A lift has to know when it is near either end of its 500 mm stroke. An inductive sensor on the fixed frame should see metal while the lift is between 2 and 490 mm below its top position, and nothing outside that. I need the target that it sees.

The target rides on a steel mast that moves up and down past the sensor. The sensor is 12 mm in diameter, flush, with a 4 mm range, and its face is 12 mm from the mast's wall, just far enough not to see it. The next sensor's axis is 17 mm to the side and must not see this target. The part stays on the mast for life and is painted with it. One per machine, 20 a year, in a damp greenhouse.

The signal lasts as long as the target is in front of the sensor, so its length is 490 - 2 = 488 mm.

It has to stand off the mast far enough to come well inside the 4 mm range. A 10 mm thick bar leaves a 2 mm gap to the sensor, half the range, which allows for paint and for play in the mast. A bent strip would do the same with more work and could be knocked out of line.

So it is a piece of 10 x 10 mm square bar in S235, sawn to length and welded to the mast. The 10 mm width leaves 6 mm to the edge of the next sensor. There are no holes or screws. It is powder coated with the mast.

The model, in CadQuery:

```python
"""Run flag."""

import cadquery as cq

STROKE = 500
GRIP_DEPTH, OVERTRAVEL = 450, 8  # these set only the grip flag, which is another part
FLAG_X = 17
FLAGS = {  # a sensor's place (x, z), and the depths between which it sees its flag; without a signal the move is barred
    "Run flag": (-FLAG_X, 1885, 2, STROKE - 10),
    "Grip flag": (0, 1915, GRIP_DEPTH - 1, GRIP_DEPTH + OVERTRAVEL - 1),
    "Speed flag": (FLAG_X, 1885, 30, 380),
}
FLAG_W = 10
FLAG_T = 10
name = "Run flag"

start, end = FLAGS[name][2:]
result = cq.Workplane("XY").box(FLAG_W, FLAG_T, end - start, centered=(True, True, False))
```
